- Spans the floor frame of a hydraulic motion platform and stands under one of the posts that carry its legs.
- Fits between two side members whose inner faces are 1,210 mm apart. Frame height is 60 mm, and the underside rests on the floor.
- The post is 120 mm square with 16 mm corner radii. From the member's middle it stands at +530 mm in one place and at −265 mm in the other; the same piece must serve both.
- With two legs stalled, the post presses down with 31 kN. At +530 mm it also tips along the member with 2.9 kN·m; at −265 mm it tips across the member with 2.5 kN·m and along it with 1.45 kN·m.
- An accumulator's clamp bolts down on top at −575 and −465 mm, 12 mm off the centre line. Its M10 bolts enter round threaded bushes, 18 mm in diameter and 20 mm long, set flush.
- In one of the two places, four rails 60 mm wide and 60 mm high butt against its side at −295, −125, +310 and +530 mm.
- Hall air with some water spray; 240 needed yearly.

The post's load should go straight down to the floor, so I take box tube exactly as wide as the post: 120 × 60 × 4 mm. Its side walls then stand under the post's sides, and the top wall does not have to carry the load in bending. The post's weld fills the tube's rounded corners.

The post is welded all round, so its load spreads over its 120 mm and 2.5 wall thicknesses beyond each end: 140 mm of each 4 mm wall. At −265 mm one wall takes half the load and the tipping across: 15.5 kN + 2.5 kN·m / 0.116 m = 37 kN, or 66 MPa. Its half of the tipping along the member adds 0.725 kN·m / (4 × 140² / 6 mm³) = 55 MPa, which makes 121 MPa. At +530 mm each wall takes 15.5 kN and 1.45 kN·m: 28 + 111 = 139 MPa, about three fifths of what S235 yields at. The closed section also resists twist between the side members.

The tube is sawn square at 1,210 mm. Two 18.1 mm holes go through the top wall only, for the clamp's bushes; a 4 mm wall is too thin to hold an M10 thread itself. Nothing marks the post's place, so the welding jig sets it and one piece serves both positions.

The model, in CadQuery:

```python
"""Cross member."""

import cadquery as cq

# width, height, wall
BASE_W = 1330
SIDE_TUBE = (60, 60, 4)
CROSS_TUBE = (120, 60, 4)
CROSS_L = BASE_W - 2 * SIDE_TUBE[0]
BUSH_D = 18
ACCU_X = -520
BAND_Y = 42
CLAMP_BOLTS = 110
CLAMP_BOLT_Y = -30

CROSS_HOLES = [(ACCU_X + s * CLAMP_BOLTS / 2, BAND_Y + CLAMP_BOLT_Y) for s in (-1, 1)]

w, h, wall = CROSS_TUBE
length = CROSS_L
holes = CROSS_HOLES

bore = (
    cq.Workplane("XY")
    .box(length, w - 2 * wall, h - 2 * wall)
    .edges("|X")
    .fillet(wall)
)

part = (
    cq.Workplane("XY")
    .box(length, w, h)
    .edges("|X")
    .fillet(2 * wall)
    .cut(bore)
    .copyWorkplane(cq.Workplane("XY", origin=(0, 0, h / 2)))
    .pushPoints(holes)
    .hole(BUSH_D + 0.1, 8)
)

result = part
```
